- Job: holds the lower edge of a clear rear guard at a fixed distance from the steel base beam of a laboratory machine.
- Datum: the axis of an M4 nut pressed into the beam's 3 mm wall, at the wall's outer face.
- The guard is a 3 mm sheet. Its inner face lies 30 mm out from the datum, and its 5.5 mm hole is 9 mm above it.
- All 3 mm guards on the machine use M4 x 10 screws with a 0.8 mm washer. The guard must come off and go back repeatedly.
- Load: a hand pushes inward with 50 N. At worst the guard's whole weight, 50 N, hangs on one support.
- Dry indoor air, 15 to 30 °C.
- 600 a year.

The part is a 30 mm spacer with one screw into the beam and a thread for the guard. Flat bar is not stocked in 14 x 23 mm, so I saw it from 15 x 25 mm bar in 6063-T6 and mill one side and one edge to size before the holes.

The beam screw sits in an 8 mm counterbore, 26 deep, on a 4 mm floor. A short M4 x 10 then reaches the nut, and its head stays clear of the guard. The guard's thread is 9 mm above. It leaves 3 mm of metal beside the counterbore and is tapped 9 deep, while the screw enters 10 - 3.8 = 6.2.

The pad reaches 9 mm below the beam screw. With 50 N hanging 30 mm out, that screw sees 50 x 30 / 9 = 167 N, which is little for M4. Black anodising suits the indoor air.

CAD program (CadQuery, mm):

```python
"""Pane pad."""

import cadquery as cq

BEAM_Y = (30, 155)
PAD_SCREW_Z = 137
PAD_PANE_Z = 146
PAD_FLOOR = 4
PITCH = {2: 0.4, 2.5: 0.45, 3: 0.5, 4: 0.7, 5: 0.8, 6: 1, 8: 1.25, 10: 1.5}
CLEAR = {2: 2.4, 2.5: 2.9, 3: 3.4, 4: 4.5, 5: 5.5, 6: 6.6, 10: 11}
CENTRE = [(0, 0)]


def tap(body, start, end, size, spots):
    """Blind threads from start to end, with the core hole three pitches deeper."""
    depth, core = end - start, size - PITCH[size]
    return (
        body.copyWorkplane(cq.Workplane("XZ", origin=(0, start, 0)))
        .pushPoints(spots)
        .cboreHole(core, size, depth, depth + 3 * PITCH[size])
    )


def counterbore(body, start, floor, size, spots):
    """Through holes for ISO 4762 screws whose heads bear on a floor."""
    head, deep = CAP_HEAD[size] + (0.5 if size < 4 else 1), floor - start
    return (
        body.copyWorkplane(cq.Workplane("XZ", origin=(0, start, 0)))
        .pushPoints(spots)
        .cboreHole(CLEAR[size], head, deep)
    )


CAP_HEAD = {2: 3.8, 2.5: 4.5, 3: 5.5, 4: 7, 5: 8.5, 6: 10}


def make_pane_pad():
    """Reaches from the beam to the rear pane."""
    face = -BEAM_Y[0]
    part = cq.Workplane("XY", origin=(0, face, -9)).box(14, -face, 23, centered=(True, False, False))
    part = counterbore(part, face, -PAD_FLOOR, 4, CENTRE)
    return tap(part, face, face + 9, 4, [(0, PAD_PANE_Z - PAD_SCREW_Z)])


result = make_pane_pad()
```
